- Closes the gear room at the back of a robot's forearm joint and carries the joint's motor.
- Datum: the joint's axis. The motor's axis lies 66 mm to one side.
- Housing face: a disc of 82 mm radius round the joint's axis, with a lobe of 44 mm radius round the motor's. The gear room inside is 106 mm across.
- Gears: module 1.5, 65 and 23 teeth, each cut 0.1 mm thin, which gives 0.2 mm backlash; greased through this part.
- Motor: 60 mm frame, 50 mm pilot, four M5 screws on a 70 mm circle, 1.7 kg.
- A plastic cable liner on the joint's axis has a 45 mm spigot and a 62 mm rim, with two M3 screws on a 54 mm circle.
- A hollow shaft ends 2 mm inside the housing's face.
- 40 a year.

Gear backlash of 0.2 mm means the motor must return to the same place after every service. The cover is therefore located by two 6 mm dowels on a 68 mm radius. One enters a reamed hole. The other enters a slot, 6 x 8, that points at the first, so a small error in their spacing doesn't matter.

The plate is 8 mm 6061, laser cut with radii 2 mm smaller than the housing's. The 50 mm and 45 mm seats are then milled together with the dowel holes, which ties the gears' centre distance to the dowels.

Eight millimetres gives the motor's M5 threads 1.6 diameters. The inner face stays flat, because the shaft ends only 2 mm away.

Four M5 screws hold the cover. An M10 x 1 thread, 42 mm from the joint's axis, takes the grease nipple.

The model, in CadQuery:

```python
"""Gear cover. The joint's axis runs along x at y = 0, z = 200, and the motor's lies 66 toward +y. The housing's face is x = 190; the motor sits on x = 182."""

import math
import cadquery as cq

ELBOW_RISE = 200
PORT_M = 10
J4_PORT_R = 42
BARREL_R = 82
BARREL_X0 = 190
LOBE_R = 44
J4_MODULE = 1.5
J4_WHEEL_TEETH = 65
J4_PINION_TEETH = 23
GEAR_COVER_T = 8
J4_OFFSET = J4_MODULE * (J4_WHEEL_TEETH + J4_PINION_TEETH) / 2
J4_HOLLOW_D = 43
SERVO_PILOT, SERVO_PCD, SERVO_SCREW = 50, 70, 5
M5_CLEAR = 5.5
LINER_SCREW = 3
DOWEL_D = 6
DOWEL_FLOAT = 2
SEAT_LEAD = 0.5


def polar(r, angle, at=(0, 0)):
    return (at[0] + r * math.cos(math.radians(angle)), at[1] + r * math.sin(math.radians(angle)))


def ring(count, pcd, start=0, at=(0, 0)):
    return [polar(pcd / 2, start + 360 * k / count, at) for k in range(count)]


def pear(plane, a, ra, b, rb):
    """The outline round two circles and their tangents; both centres lie on the plane's x axis, a before b."""
    lean = math.degrees(math.acos((ra - rb) / (b - a)))
    p, q = polar(ra, lean, (a, 0)), polar(rb, lean, (b, 0))
    return (
        plane.moveTo(*p)
        .threePointArc((a - ra, 0), (p[0], -p[1]))
        .lineTo(q[0], -q[1])
        .threePointArc((b + rb, 0), q)
        .close()
    )


# Places on the cover are (y, z) from the joint's axis.
J4_AT, J4_MOTOR_AT = (0, 0), (J4_OFFSET, 0)
GEAR_COVER_SCREWS = [polar(BARREL_R - 14, angle, J4_AT) for angle in (70, 140, 220, 290)]
GEAR_COVER_DOWELS = [polar(BARREL_R - 14, angle, J4_AT) for angle in (105, 255)]
GEAR_COVER_BORE = J4_HOLLOW_D + 2
LINER_PCD = 54
GEAR_COVER_X, LINER_SCREWS = BARREL_X0 - GEAR_COVER_T, ring(2, LINER_PCD, 90, J4_AT)

motor_face = cq.Workplane("YZ", origin=(GEAR_COVER_X, 0, ELBOW_RISE))
cover = pear(motor_face, 0, BARREL_R - 2, J4_OFFSET, LOBE_R - 2).extrude(GEAR_COVER_T)

# Milled seats, each with its lead-in chamfer
for at, d in ((J4_MOTOR_AT, SERVO_PILOT), (J4_AT, GEAR_COVER_BORE)):
    cover = cover.cut(motor_face.moveTo(*at).circle(d / 2).extrude(GEAR_COVER_T))
cover = cover.faces("<X").edges("%CIRCLE").filter(lambda e: e.radius() < 30).chamfer(SEAT_LEAD)

# The dowel slot points toward the other dowel
cover = cover.cut(
    motor_face.pushPoints(GEAR_COVER_DOWELS[1:])
    .slot2D(DOWEL_FLOAT + DOWEL_D, DOWEL_D, 90)
    .extrude(GEAR_COVER_T)
)

# Threads stand at their major diameter.
for spots, d in (
    (ring(4, SERVO_PCD, 45, J4_MOTOR_AT), SERVO_SCREW),
    (LINER_SCREWS, LINER_SCREW),
    (GEAR_COVER_SCREWS, M5_CLEAR),
    (GEAR_COVER_DOWELS[:1], DOWEL_D),
    ([polar(J4_PORT_R, 180, J4_AT)], PORT_M),
):
    cover = cover.cut(motor_face.pushPoints(spots).circle(d / 2).extrude(GEAR_COVER_T))

result = cover
```
